This panel closes the left flank of a tracked mower's engine bay, behind a screwed-on vented cover. x runs left from the machine's middle, y rearward and z up from the floor, in mm.

- The wall leans in from x 412 at z 372 to x 388 at z 573.
- Its front edge meets the nose cheek at (412, -456, 372), (403, -463, 450) and (388, -302, 573).
- A bulkhead stands at y 255, from z 420 up.
- Below, it lands on a rail's lip at z 340, x 378 to 408.
- The hood opening begins at x 270, z 573.
- A drive tower passes through at y 22 to 134, up to z 466.
- The cover takes M6 screws at (y, z) -396, 480 and 222, 470, and on top at (x, y) 352, -200 and 352, 165.
- Two 12 mm tie-down legs pass through at y -438 and -386, z 401; the frame anchors them and this panel steadies them.
- An 80 N gas strut's 8 mm tab, 70 long, hangs at x 244, y 60, z 573.
- Engine heat must get out. 300 a year.

One 2 mm DC01 sheet does the whole flank: the leaning wall, a foot bent in at the waist to reach the rail's lip, and an eave bent in to x 270. Both folds are straight, so at 300 a year laser and brake need no tool, and the folds stiffen a wall that is nearly half opening.

The opening runs under the cover from about y -300 to 182 and lets heat out. Its lower edge is left open from y 18 to 182, so the panel can come down over the drive tower. Two 66 x 140 windows in the eave only save weight, about 0.28 kg together: the cover's top has no vents and lies flat on them, so they pass no air and the wall's opening alone must let this flank's heat out.

The strut's tab lies inboard of the eave's edge, so a tongue reaches in to x 240, 78 mm wide at its tip for the 70 mm tab. Four 8.7 mm holes take pressed-in M6 nuts, because 2 mm sheet holds too little thread. The tie-down legs get 12.6 mm holes.

CAD program (CadQuery, mm):

```python
"""Left side panel. A tongue on its eave carries the gas strut's tab."""

from math import degrees, hypot, tan
import cadquery as cq

SIDES = (1, -1)  # left, right
SKIN, SKIN_R = 2, 2  # panels, and their inside bend radius
HEAVY = 8
SEAM = 0.3  # play of a welded spigot in its cut hole
RAIL_TOP = 340
BACK_Y = 255
LOOP_D = 12
LOOP_SPAN = 52
LOOP_AT = (-412, 401)
WAIST_X, WAIST_Z, EAVE_X, EAVE_Z, FOOT_X, OPENING_X = 412, 372, 388, 573, 390, 270
FOOT_Z = RAIL_TOP + 1.2
SILL_Z = 244
BROW, BEAK, CHIN = cq.Vector(137, -366, 552), cq.Vector(208, -523, 426), cq.Vector(168, -505, SILL_Z)
CHEEK_STEP, TEMPLE_Y, TEMPLE_Z = 0.09, -463, 450
PANEL_END, PANEL_LEG, PANEL_LEG_Z = 18, 182, 420
WINDOW = [(PANEL_END, 430), (-110, 430), (-304, 453, 8), (-278, 549, 8), (PANEL_LEG, 549, 8)]
EAVE_WINDOWS, EAVE_WINDOW = [(330, -95), (330, 65)], (66, 140)  # under the covers
COVER_SIDE_SCREWS, COVER_TOP_SCREWS = [(-396, 480), (222, 470)], [(352, -200), (352, 165)]
CLINCH_HOLE = {5: 6.4, 6: 8.7}
STRUT_X = 230
STRUT_FOOT = (60, 545)
STRUT_EYE = 20
TAB_FOOT = 70
TAB_X = STRUT_X + (STRUT_EYE + HEAVY) / 2


def facet_plane(a, b, c):
    """The plane of a facet whose corners run anticlockwise as seen from outside."""
    a, b, c = cq.Vector(a), cq.Vector(b), cq.Vector(c)
    return cq.Plane(origin=a, xDir=b - a, normal=(b - a).cross(c - a))


def on(plane, x=None, y=None, z=None):
    """The point of a plane that has the two given coordinates."""
    start, way = cq.Vector(x or 0, y or 0, z or 0), cq.Vector(x is None, y is None, z is None)
    return start + way * ((plane.origin - start).dot(plane.zDir) / way.dot(plane.zDir))


SIDE_PLANE = facet_plane((WAIST_X, 0, WAIST_Z), (WAIST_X, 1, WAIST_Z), (EAVE_X, 0, EAVE_Z))
FOOT_PLANE = facet_plane((FOOT_X, 0, FOOT_Z), (FOOT_X, 1, FOOT_Z), (WAIST_X, 0, WAIST_Z))
EAVE_PLANE = cq.Plane(origin=(0, 0, EAVE_Z), xDir=(1, 0, 0), normal=(0, 0, 1))
JOWL, TEMPLE = BEAK + (BROW - BEAK) * CHEEK_STEP, on(SIDE_PLANE, y=TEMPLE_Y, z=TEMPLE_Z)
UPPER_PLANE, LOWER_PLANE = facet_plane(JOWL, TEMPLE, BROW), facet_plane(TEMPLE, JOWL, CHIN)


def on_side(y, z, *radius, out=0):
    """A corner in the sketch of the leaning side wall, for a point on it or on a sheet that lies further out."""
    return (y, (z - WAIST_Z - out * SIDE_PLANE.zDir.z) / SIDE_PLANE.yDir.z, *radius)


def front(cheek, plane, v):
    """The y at which a cheek plane ends a sheet, at height v in the sheet's sketch."""
    point = plane.toWorldCoords((0, v))
    return on(cheek, x=point.x, z=point.z).y


def sheet(plane, *corners):
    """Flat sheet through corners (u, v), or (u, v, radius) where one is rounded."""
    body = cq.Workplane(plane).polyline([c[:2] for c in corners]).close().extrude(SKIN)
    for u, v, radius in (c for c in corners if len(c) == 3):
        middle = plane.toWorldCoords((u, v, SKIN / 2)).toTuple()
        body = body.edges(cq.selectors.NearestToPointSelector(middle)).fillet(radius)
    return body


def bend(start, end, angle):
    """A bend that turns off the side wall along the line from start to end."""
    start, end = SIDE_PLANE.toWorldCoords(start), SIDE_PLANE.toWorldCoords(end)
    way, up = end - start, SIDE_PLANE.zDir
    return (
        cq.Workplane(cq.Plane(origin=start - up * SKIN_R, xDir=way, normal=way.cross(up)))
        .moveTo(0, SKIN_R)
        .rect(way.Length, SKIN, centered=False)
        .revolve(degrees(angle), (0, 0), (1, 0))
    )


# The flat sheets stop short of the fold lines, where the bends begin
eave_angle = SIDE_PLANE.zDir.getAngle(EAVE_PLANE.zDir)
foot_angle = SIDE_PLANE.zDir.getAngle(FOOT_PLANE.zDir)
eave_back, foot_back = SKIN_R * tan(eave_angle / 2), SKIN_R * tan(foot_angle / 2)

wall_low, wall_high = foot_back, hypot(EAVE_X - WAIST_X, EAVE_Z - WAIST_Z) - eave_back
wall_low_y, wall_high_y = front(LOWER_PLANE, SIDE_PLANE, wall_low), front(UPPER_PLANE, SIDE_PLANE, wall_high)
wall = sheet(
    SIDE_PLANE,
    (wall_low_y, wall_low),
    (PANEL_END, wall_low),
    *[on_side(*c) for c in WINDOW],
    on_side(PANEL_LEG, PANEL_LEG_Z, 6),
    on_side(BACK_Y, PANEL_LEG_Z),
    (BACK_Y, wall_high),
    (wall_high_y, wall_high),
    on_side(TEMPLE_Y, TEMPLE_Z),
)

# Eave, with the tongue
y, tip, half = STRUT_FOOT[0], TAB_X - HEAVY / 2, TAB_FOOT / 2 + 4
eave_x = EAVE_X - eave_back
eave_y = on(UPPER_PLANE, x=eave_x, z=EAVE_Z).y
eave = sheet(
    EAVE_PLANE,
    (eave_x, eave_y),
    (eave_x, BACK_Y),
    (OPENING_X, BACK_Y),
    (OPENING_X, y + half + 12, 8),
    (tip, y + half, 4),
    (tip, y - half, 4),
    (OPENING_X, y - half - 12, 8),
    (OPENING_X, on(UPPER_PLANE, x=OPENING_X, z=EAVE_Z).y),
)

foot_high = hypot(WAIST_X - FOOT_X, WAIST_Z - FOOT_Z) - foot_back
foot_high_y = front(LOWER_PLANE, FOOT_PLANE, foot_high)
foot = sheet(
    FOOT_PLANE,
    (front(LOWER_PLANE, FOOT_PLANE, 0), 0),
    (PANEL_END, 0),
    (PANEL_END, foot_high),
    (foot_high_y, foot_high),
)

eave_bend = bend((BACK_Y, wall_high), (max(wall_high_y, eave_y), wall_high), eave_angle)
foot_bend = bend((max(wall_low_y, foot_high_y), wall_low), (PANEL_END, wall_low), foot_angle)

side_screws = (
    cq.Workplane(SIDE_PLANE)
    .pushPoints([on_side(*at) for at in COVER_SIDE_SCREWS])
    .circle(CLINCH_HOLE[6] / 2)
    .extrude(SKIN)
)
loop_holes = (
    cq.Workplane(SIDE_PLANE)
    .pushPoints([on_side(LOOP_AT[0] + s * LOOP_SPAN / 2, LOOP_AT[1], out=SKIN / 2) for s in SIDES])
    .circle((LOOP_D + 2 * SEAM) / 2)
    .extrude(SKIN)
)
top_screws = cq.Workplane(EAVE_PLANE).pushPoints(COVER_TOP_SCREWS).circle(CLINCH_HOLE[6] / 2).extrude(SKIN)
eave_windows = (
    cq.Workplane(EAVE_PLANE)
    .pushPoints(EAVE_WINDOWS)
    .rect(*EAVE_WINDOW)
    .extrude(SKIN)
    .edges("|Z")
    .fillet(15)
)

result = (
    wall.union(eave_bend)
    .union(eave)
    .union(foot_bend)
    .union(foot)
    .cut(side_screws)
    .cut(loop_holes)
    .cut(top_screws)
    .cut(eave_windows)
)
```
